This conductor takes one phase, 1,391 A, along a steel partition and through it to a main breaker. Measure from the partition's face and from the middle of the slot where the bar passes.

- Slot, in an insulating plate on the partition: 12 mm wide, 86 mm high.
- Two insulators, threaded M10, stand 60 mm off the partition, 160 and 1,220 mm before the slot.
- Feeding bar: joins 1,360 mm before the slot, on the side away from the partition.
- Breaker's bar: joins 690 mm beyond the partition, its rear face 5 mm before the slot's middle.
- Both joints: 80 mm wide, four M12 bolts on a 40 mm square.
- An M6 screw, 182 mm beyond the partition, feeds auxiliary circuits.
- Another phase runs 120 mm above, and the neutral 120 mm below. A fault brings 19 kA, with a peak of twice that.
- Plating baths take 1.5 m.
- 120 a year.

The bar turns one corner, so it is a single L of 80 × 10 copper, bent over its thin side. It carries 1,391 / 800 = 1.7 A/mm² and, bare, passes the slot with 1 on each side and 3 above and below.

Stretched out it would be about 2.2 m, too long for the bath. Bent, its longer side is 1,405, so it is tinned after bending. It is then insulated between its ends, no thicker than 0.5, which leaves 0.5 on each side in the slot; a sleeve of 1 would jam there. Round the M6 thread a spot 20 across stays bare under the screw's head, so that the auxiliary wire's lug is clamped on metal.

The 80 side stands upright, against the push of the neighbouring bars. At a peak of 38 kA that is 2 × 10⁻⁷ × 38,000² / 0.12 = 2,400 N/m. Over the 1.06 m between the insulators it bends the bar with 2,400 × 1.06² / 8 = 340 N m. Divided by 10 × 80² / 6 = 10,700 mm³, this is 32 MPa, so two insulators are enough on the long leg.

Each end has four 13.5 holes. The insulators' screws pass 11 holes, and the M6 thread is cut right through the bar.

The model, in build123d:

```python
"""Wall bar L1."""

from build123d import *

RIGHT = (1, 0, 0)
BACK = (0, 1, 0)
UP = (0, 0, 1)
CUT = Mode.SUBTRACT


def row(count, pitch, middle=0):
    return [middle + (i - (count - 1) / 2) * pitch for i in range(count)]


def span(size, middle=0):
    return (middle - size / 2, middle + size / 2)


CLEAR = {6: 6.6, 8: 9, 10: 11, 12: 13.5, 16: 17.5}
SKIN = 2
LV_WALL_X = 2930
TX_Y = 1250
LIMB_PITCH = 560
LIMB_YS = row(3, LIMB_PITCH)
BAR_W, BAR_T, LAP = 80, 10, 40  # bar end 80: four holes of 13.5 on a square of LAP
STANDOFF_L = 60
FLAG_Y = 120  # a bar leaves this far beside its lead
WALL_BAR_X = LV_WALL_X - STANDOFF_L - BAR_T / 2
DROP_YS = [TX_Y + LIMB_YS[0] - FLAG_Y, *[TX_Y + y + FLAG_Y for y in LIMB_YS]]  # N, L1, L2, L3
BUS_Y = 2170
WALL_STANDOFF_YS = [(680, 1350, 2010), (950, 2010), (1500, 2010), (2010,)]
LEG_YS = [BUS_Y - BAR_T, BUS_Y, BUS_Y, BUS_Y]  # the neutral laps before its busbar
LV_CUBICLE, LV_FRONT = (1000, 700, 2000), 1600
LV_PANEL_XS = row(2, LV_CUBICLE[0], 3990)  # incomer and feeder
LV_ANCHOR_XS, LV_ANCHOR_Y = row(2, 840), 300
LV_BAR_TAPS = [(0, y, 0) for y in row(2, 420)]
LV_ANCHORS = [(x, LV_ANCHOR_Y + tap[1]) for x in LV_ANCHOR_XS for tap in LV_BAR_TAPS]
ACB_POLES = row(3, 130)[::-1]
NEUTRAL_LAP = 290
PE_Y = LV_ANCHORS[-1][1]
NEUTRAL_EARTHS = [(-BAR_T / 2, LV_FRONT + PE_Y - LEG_YS[0], z) for z in row(2, LAP)]  # on the neutral's wall bar
AUX_X = LV_PANEL_XS[0] - LV_CUBICLE[0] / 2 + SKIN
AUX_TAP_X = AUX_X + 120  # the 230 V supply is tapped ahead of the main breaker


def outline(points):
    """A sketch through corners (u, v) or (u, v, radius)."""
    with BuildSketch() as sketch:
        Polygon(*[p[:2] for p in points], align=None)
        for radius in sorted({p[2] for p in points if len(p) > 2}):
            corners = [Vector(p[:2]) for p in points if p[2:] == (radius,)]
            fillet([v for v in sketch.vertices() if any((Vector(v) - c).length < 1e-4 for c in corners)], radius)
    return sketch.sketch


def folded(line, thick, radius=None):
    """The section of a folded sheet along its middle line; a corner's third figure is its own inside radius."""
    ways = [(Vector(b[:2]) - Vector(a[:2])).normalized() for a, b in zip(line, line[1:])]
    faces = {-1: [], 1: []}
    for i, point in enumerate(line):
        before, after = ways[max(i - 1, 0)], ways[min(i, len(ways) - 1)]
        mitre = Vector(-before.Y - after.Y, before.X + after.X) * (thick / 2 / (1 + before.dot(after)))
        inside = point[2] if len(point) > 2 else radius or thick
        for side, corners in faces.items():
            at, turn = Vector(point[:2]) + mitre * side, before.cross(after).Z * side
            corners.append((at.X, at.Y) if abs(turn) < 1e-9 else (at.X, at.Y, inside + thick * (turn < 0)))
    return outline(faces[-1] + faces[1][::-1])


def along(axis, sketch, start, end, mode=Mode.ADD):
    """Extrudes a sketch along "x" (drawn in y, z), "y" (in x, z) or "z" (in x, y)."""
    plane, way = {"x": (Plane.YZ, RIGHT), "y": (Plane.XZ, BACK), "z": (Plane.XY, UP)}[axis]
    extrude(Pos(Vector(way) * min(start, end)) * (plane * sketch), abs(end - start), dir=way, mode=mode)


def bosses(d, places, way, length, mode=Mode.ADD):
    with Locations([facing(p, way) for p in places]):
        Cylinder(d / 2, length, align=(Align.CENTER, Align.CENTER, Align.MIN), mode=mode)


def holes(d, places, way, depth):
    bosses(d, places, way, depth, CUT)


def facing(at, way):
    """The place at a point, with its z axis along a way."""
    return Plane(origin=at, z_dir=way).location


def lap(at, way):
    """The four bolt places of a bar joint that faces along a way."""
    return [tuple((facing(at, way) * Pos(u, v)).position) for u in row(2, LAP) for v in row(2, LAP)]


def lap_holes(at, way):
    holes(CLEAR[12], lap(Vector(at) - Vector(way) * BAR_T / 2, way), way, BAR_T)


def wall_line(i):
    """Along the partition, then through it into the incomer; drawn from its bend."""
    return [(0, DROP_YS[i] - LEG_YS[i] - BAR_W / 2), (0, 0), (LV_PANEL_XS[0] + [NEUTRAL_LAP, *ACB_POLES][i] - WALL_BAR_X + BAR_W / 2, 0)]


def aux_tap():
    return [(AUX_TAP_X - WALL_BAR_X, -BAR_T / 2, 0)]


i = 1

line = wall_line(i)
with BuildPart() as p:
    along("z", folded(line, BAR_T), *span(BAR_W))
    lap_holes((0, line[0][1] + BAR_W / 2, 0), RIGHT)
    lap_holes((line[-1][0] - BAR_W / 2, 0, 0), BACK)
    holes(CLEAR[10], [(-BAR_T, y - LEG_YS[i], 0) for y in WALL_STANDOFF_YS[i]], RIGHT, 2 * BAR_T)
    if i < 2:
        holes(6, aux_tap(), BACK, BAR_T)
    if i == 0:
        holes(10, NEUTRAL_EARTHS, RIGHT, BAR_T)

result = p.part
```
